Needed: the ring that joins a plastic pressure tube to a removable flat door, on a vehicle that dives to 80 m (0.8 MPa outside, air inside). All lengths run from the face on which the door lies.
- Tube: PVC, 260 mm outside, and 240 mm inside at its end, which stands 20 mm in. The joint is never opened.
- Door: flat, 320 mm in diameter, with a spigot 233.6 mm across and 4 mm deep.
- Four M8 tie rods pass on a 296 mm circle, at 45 degrees to the vertical, and run on beside the tube. Four M6 screws hold the door on the same circle, between the rods.
- The chassis slides through and sweeps 233 mm.
- The tube's saddles begin 63 mm in.
- The door is opened often, and must seal each time.
- 4 a year.

The ring has to become one with a PVC tube, so it is PVC too and is solvent-cemented. It is turned from hollow bar. Over half of that still ends as chips, since the neck is thin, but solid bar would lose over three quarters.

The socket is 260.1 mm wide and 40 mm deep, so the ring ends at 60 mm, 3 mm short of the saddles. Its neck passes inside the tie rods and tapers from 276 to 268 mm, so that it can follow the tube as the sea squeezes it. The bore of 234 mm guides the door's spigot and passes the chassis.

The seal is a face O-ring, 250 x 5.3 mm, in a groove 4.1 mm deep: 23% squeeze. The sea pushes it inward, so it lies against the groove's inner wall. The door presses with 0.8 x π/4 x 250² = 39 kN. Even if only the land inside the groove carried that, it would see about 7 MPa, and the tube's end stands almost straight behind it.

The outer rim is 28 mm thick, with 9 mm holes for the rods and M6 threads for the screws. The groove is turned with the sealing face, and the holes are drilled.

The part in build123d (millimetres):

```python
"""Hull flange. z = 0 is the sealing face. The groove's inner wall backs the O-ring against the sea."""

import math
from build123d import *

CLEAR = {3: 3.4, 4: 4.5, 5: 5.5, 6: 6.6, 8: 9}  # clearance holes, ISO 273
HULL_D = 260
DOOR_D = 320
DOOR_PCD = 296
FLANGE_T, FLANGE_LAND, FLANGE_BORE = 28, 20, 234
FLANGE_SOCKET, FLANGE_NECK = 40, (276, 268)     # the neck tapers, to follow the tube as the sea squeezes it
SEAL_ID = 250
SEAL_GROOVE_W = 7.2
SEAL_GROOVE_H = 4.1


def polar(radius, degrees):
    return radius * math.cos(math.radians(degrees)), radius * math.sin(math.radians(degrees))


def section(points):
    """Half section (radius, z) of a round piece."""
    with BuildSketch(Plane.XZ) as half:
        Polygon(*points, align=None)
    return half.sketch


def tube(outside, inside, length, start=0):
    with BuildPart() as piece:
        with BuildSketch(Plane.XY.offset(start)):
            Circle(outside / 2)
            Circle(inside / 2, mode=Mode.SUBTRACT)
        extrude(amount=length)
    return piece.part


ROD_HOLES = [polar(DOOR_PCD / 2, 45 + 90 * k) for k in range(4)]
DOOR_SCREWS = [polar(DOOR_PCD / 2, 90 * k) for k in range(4)]
SOCKET_D, FLANGE_L = HULL_D + 0.1, FLANGE_LAND + FLANGE_SOCKET      # for solvent cement
FLANGE_SECTION = [(FLANGE_BORE / 2 + 1, 0), (DOOR_D / 2 - 1, 0), (DOOR_D / 2, -1), (DOOR_D / 2, 1 - FLANGE_T), (DOOR_D / 2 - 1, -FLANGE_T),
                  (FLANGE_NECK[0] / 2, -FLANGE_T), (FLANGE_NECK[1] / 2, -FLANGE_L), (SOCKET_D / 2 + 1, -FLANGE_L), (SOCKET_D / 2, 1 - FLANGE_L),
                  (SOCKET_D / 2, -FLANGE_LAND), (FLANGE_BORE / 2, -FLANGE_LAND), (FLANGE_BORE / 2, -1)]

with BuildPart() as piece:
    revolve(section(FLANGE_SECTION), Axis.Z)
    add(tube(SEAL_ID + 2 * SEAL_GROOVE_W, SEAL_ID, SEAL_GROOVE_H, -SEAL_GROOVE_H), mode=Mode.SUBTRACT)
    with Locations(*ROD_HOLES):
        Hole(CLEAR[8] / 2)
    with Locations(*DOOR_SCREWS):
        Hole(6 / 2)

result = piece.part
```
